A 25 mm ball of 420 stainless steel, tempered to 800 N/mm2, turns in an aluminium socket and needs a bearing between the two, with no grease, as packs pass below. Seen from the ball's centre, the socket is a 29 mm bore that starts 2 mm on the open side and ends 10 mm behind. There a wall 2.5 mm thick follows, with a 22 mm hole through it. The bearing must stay in the socket without glue, so that it can be renewed, and must hold the ball by itself once it is in the socket. It is put onto the ball by hand first, and the socket is then pushed over both. Load: 1,300 N across the bore, reversing. We need 2,400 a year.

Acetal runs dry on smooth steel, though it wears faster on this ball than on a hardened one. It springs back after a small stretch, which this order of assembly needs. It is turned from rod; the number doesn't yet call for a mould.

The seat is a sphere with 0.04 mm of play, and it goes on 2 mm past the ball's centre. There the opening is 24.76 mm, so the liner stretches by a quarter of a millimetre and clicks on. Inside the 29 mm bore its 2 mm wall can no longer spread, and the ball is held. Across the bore the seat offers about 264 mm2, so 1,300 N press with 5 N/mm2 on average.

At the back a thin sleeve, with a wall of about 1 mm, passes through the 22 mm hole. Its barb stands out 0.3 mm per side, gives way going in, and catches behind the wall. It can be squeezed and pushed out again. The back is open, 16 mm wide.

The part in FreeCAD (millimetres):

```python
"""Liner. The ball's centre is the origin, and the ball comes in from +z."""

import FreeCAD as App
import Part
from FreeCAD import Vector

BALL_D = 25
END_BACK = 12.5
LINER_D, LINER_L, LINER_MOUTH, BALL_PLAY = 29, 10, 16, 0.04
SOCKET_LIP = 2                      # the seat follows the ball past its centre: the liner clicks on, and the rod end then keeps it shut
END_OPENING, SNAP_BORE, SNAP_BARB, SNAP_L = 22, 20, 0.3, 1.6              # the liner snaps through the back of the socket


def half_section(*points):
    """The half section (r, z) of a round piece."""
    corners = [Vector(x, 0, z) for x, z in points]
    return Part.Face(Part.makePolygon(corners + corners[:1]))


LINER_FIT, SNAP_NECK, SNAP_CATCH = LINER_D - 0.01, END_OPENING - 0.1, -END_BACK - 0.1

r, seat, neck, barb = LINER_FIT / 2, BALL_D / 2 + BALL_PLAY, SNAP_NECK / 2, END_OPENING / 2 + SNAP_BARB
catch, end, hole = SNAP_CATCH, -END_BACK - SNAP_L, SNAP_BORE / 2
section = half_section((LINER_MOUTH / 2, SOCKET_LIP), (r - 0.2, SOCKET_LIP), (r, SOCKET_LIP - 0.2), (r, 0.6 - LINER_L), (r - 0.6, -LINER_L),
                       (neck, -LINER_L), (neck, catch), (barb, catch), (barb, catch - 0.3), (neck - 0.25, end), (hole, end),
                       (hole, -LINER_L), (LINER_MOUTH / 2, -LINER_L))
liner = section.revolve(Vector(0, 0, 0), Vector(0, 0, 1), 360)
liner = liner.cut(Part.makeSphere(seat))

result = liner
Part.show(result)
```
